In a small speed generator, each stator slot needs insulation all round its bundle of 0.4 mm wire, including the side toward the rotor. From the axis the slot runs from radius 22.2 to 27.5 mm, is 4.6 mm wide at the inside and 6.4 mm at the floor with 1.5 mm corner radii, has a 1.6 mm mouth, and is 8 mm long. The voltage is low, and 45,000 are needed a year.

One strip does both jobs, lining the slot and closing it. It follows the flanks and floor, and after winding its two ends are folded over each other behind the mouth. They overlap by 2.6 mm, which covers the 1.6 mm mouth with 0.5 mm to spare on each side, so no wire can slip out toward the rotor.

The strip is PET 0.25 mm thick. In a slot only 5.3 mm deep, every tenth counts against the wire, and the low voltage asks for no more. One flap lies 0.3 mm deeper than the other, so that the two can pass. The length of 10 mm lets the liner stand out 1 mm at each end, where the wires bend over the edge of the stack. It is cut on a steel-rule die and folded hot over a form.

The model, in CadQuery:

```python
"""Tacho liner."""

import math
import cadquery as cq

SHEET = 0.5
SLOTS = 18
TACHO_SHEETS = 16
TACHO_L = SHEET * TACHO_SHEETS
TACHO_SLOT = dict(near=22.2, far=27.5, tooth=3.2, radius=1.5)
TACHO_LINER_T, TACHO_LINER_OUT, TACHO_LINER_LAP = 0.25, 1, 2.6


def tan(degrees):
    return math.tan(math.radians(degrees))


def prism(points, length):
    """A polygon extruded about the XY plane, its corners rounded where a point has a third number."""
    body = cq.Workplane("XY", origin=(0, 0, -length / 2)).polyline([p[:2] for p in points]).close().extrude(length)
    for radius in sorted({p[2] for p in points if len(p) > 2}):
        corners = [p[:2] for p in points if p[2:] == (radius,)]
        body = (
            body.edges("|Z")
            .filter(lambda e: any(math.dist((e.Center().x, e.Center().y), c) < 1e-5 for c in corners))
            .fillet(radius)
        )
    return body


def slot_points(near, far, tooth, radius):
    """A stator slot on the x axis between parallel teeth."""
    half_pitch = 180 / SLOTS
    flank = lambda x: x * tan(half_pitch) - tooth / 2 / math.cos(math.radians(half_pitch))
    return [(near, -flank(near)), (far, -flank(far), radius), (far, flank(far), radius), (near, flank(near))]


def folded(path, thickness):
    """The section of a folded sheet; the path follows its outer face and turns left at every fold."""
    normals = [cq.Vector(a[1] - b[1], b[0] - a[0]).normalized() for a, b in zip(path, path[1:])]
    inner = []
    for (x, y, *radius), before, after in zip(path, normals[:1] + normals, normals + normals[-1:]):
        shift = (before + after) * (thickness / (1 + before.dot(after)))
        inner.append((x + shift.x, y + shift.y, *[r - thickness for r in radius]))
    return path + inner[::-1]


TACHO_LINER_L = TACHO_L + 2 * TACHO_LINER_OUT
TACHO_INNER_FLAP = TACHO_SLOT["near"] + TACHO_LINER_T + 0.05


def tacho_liner_path():
    """Round the slot; after winding, its two ends are folded over each other behind the mouth."""
    low, *floor, _ = slot_points(**TACHO_SLOT)
    high = slot_points(**{**TACHO_SLOT, "near": TACHO_INNER_FLAP})[3]
    return [(low[0], TACHO_LINER_LAP / 2), (*low, 2 * TACHO_LINER_T), *floor, (*high, 2 * TACHO_LINER_T), (high[0], -TACHO_LINER_LAP / 2)]


result = prism(folded(tacho_liner_path(), TACHO_LINER_T), TACHO_LINER_L)
```
